One side of a robot's hinged wrist turns on this fixed piece, and a gear shaft runs through its middle on the same axis. Distances are from the wrist's centre outward: the wrist's bearing (25 × 37 × 7) lies at 21 to 28 mm, the forearm's cheek begins at 28.5 and has a Ø38 bore, with a seat at 34 inside a Ø58.6 recess and six M3 threads on a 52 mm circle. The Ø8 shaft needs two 8 × 16 × 5 bearings, starting at 20.5 and 33.7, and, on its Ø12 collar, a 12 × 16 × 3 lip seal that ends at 41.9; a Ø41 pulley rim turns at 43.7, the wrist's bearing carries about 270 N across its axis, and output is 1,500 a year.

Wrist and gear shaft share one axis, so I put both bearing systems in a single turned piece. The 270 N journal is aluminium, so I choose 7075 for its strength and grind it after turning.

From the inside out, the piece has a Ø25 journal for the wrist's bearing, a Ø28 shoulder, a Ø38 spigot in the forearm's cheek and a Ø58 flange 5 mm thick. The journal keeps a 4.5 mm wall round the Ø16 bearing bore.

The bore is Ø16 at both ends, with a Ø14 land between. The shaft's bearings go in from opposite sides against this land, 13.2 mm apart between centres, with 0.05 mm of float. The outer bore runs on to take the lip seal.

The flange stops at 39 mm. Only a small Ø22 hub reaches 41.9, so the M3 heads stand round it and clear of the pulley.

The part in FreeCAD (millimetres):

```python
"""Cross gear carrier."""

import math
import FreeCAD as App
import Part
from FreeCAD import Vector

PLAY = 0.03  # a pilot is this much under its bore
GRIP = 0.005  # a journal is this much over its bearing's bore, as k5
CLEARANCE = {3: 3.4, 4: 4.5, 5: 5.5, 6: 6.6, 8: 9}
WRIST_HALF = 28
WRIST_SEAT, CARRIER_END, GEAR_BACK, OUTER_BEARING = 34, 42, 20, 33.7  # from the wrist's centre
CROSS_FLANGE, CROSS_SCREWS = 58, (6, 3, 52, 30)
GEAR_SHIM = 0.5


def polar(r, angle):
    return r * math.cos(math.radians(angle)), r * math.sin(math.radians(angle))


def circle_of(count, diameter, first=0):
    return [polar(diameter / 2, first + 360 * k / count) for k in range(count)]


def turned(profile):
    """A body of revolution about z, from (radius, z) corners."""
    points = [Vector(r, 0, z) for r, z in profile]
    face = Part.Face(Part.makePolygon(points + points[:1]))
    return face.revolve(Vector(0, 0, 0), Vector(0, 0, 1), 360)


def chamfered(profile, size=0.3):
    """The same anticlockwise profile with its square outer corners broken."""
    out = []
    for before, (r, z), after in zip(profile[-1:] + profile, profile, profile[1:] + profile[:1]):
        back = Vector(before[0] - r, before[1] - z, 0)
        on = Vector(after[0] - r, after[1] - z, 0)
        if r and abs(back.dot(on)) < 1e-6 and back.cross(on).z < 0 and min(back.Length, on.Length) > 2.5 * size:
            out += [(r + size * way.x, z + size * way.y) for way in (back.normalize(), on.normalize())]
        else:
            out.append((r, z))
    return out


CARRIER_SPIGOT = 38


def pilot(diameter):
    return (diameter - PLAY) / 2


def journal(diameter):
    return (diameter + GRIP) / 2


def bolt_holes(screws, z, depth):
    count, size, circle, first = screws
    return [Part.makeCylinder(CLEARANCE[size] / 2, depth + 2, Vector(x, y, z - depth - 1))
            for x, y in circle_of(count, circle, first)]


INNER_BEARING = GEAR_BACK + GEAR_SHIM
WRIST_SCREW_SEAT = CARRIER_END - 3
CARRIER_BORE = [(8, OUTER_BEARING), (7, OUTER_BEARING), (7, INNER_BEARING + 5.05), (8, INNER_BEARING + 5.05), (8, WRIST_HALF - 7)]  # two 688 with 0.05 of float, and a lip seal
CROSS_CARRIER = [*CARRIER_BORE, (journal(25), WRIST_HALF - 7), (journal(25), WRIST_HALF), (14, WRIST_HALF), (14, WRIST_HALF + 1), (pilot(CARRIER_SPIGOT), WRIST_HALF + 1), (pilot(CARRIER_SPIGOT), WRIST_SEAT),
                 (CROSS_FLANGE / 2, WRIST_SEAT), (CROSS_FLANGE / 2, WRIST_SCREW_SEAT), (11, WRIST_SCREW_SEAT), (11, CARRIER_END - 0.1), (8, CARRIER_END - 0.1)]
CROSS_CARRIER_HOLES = bolt_holes(CROSS_SCREWS, WRIST_SCREW_SEAT, WRIST_SCREW_SEAT - WRIST_SEAT)

piece = turned(chamfered(CROSS_CARRIER))
piece = piece.cut(CROSS_CARRIER_HOLES)

result = piece
Part.show(result)
```
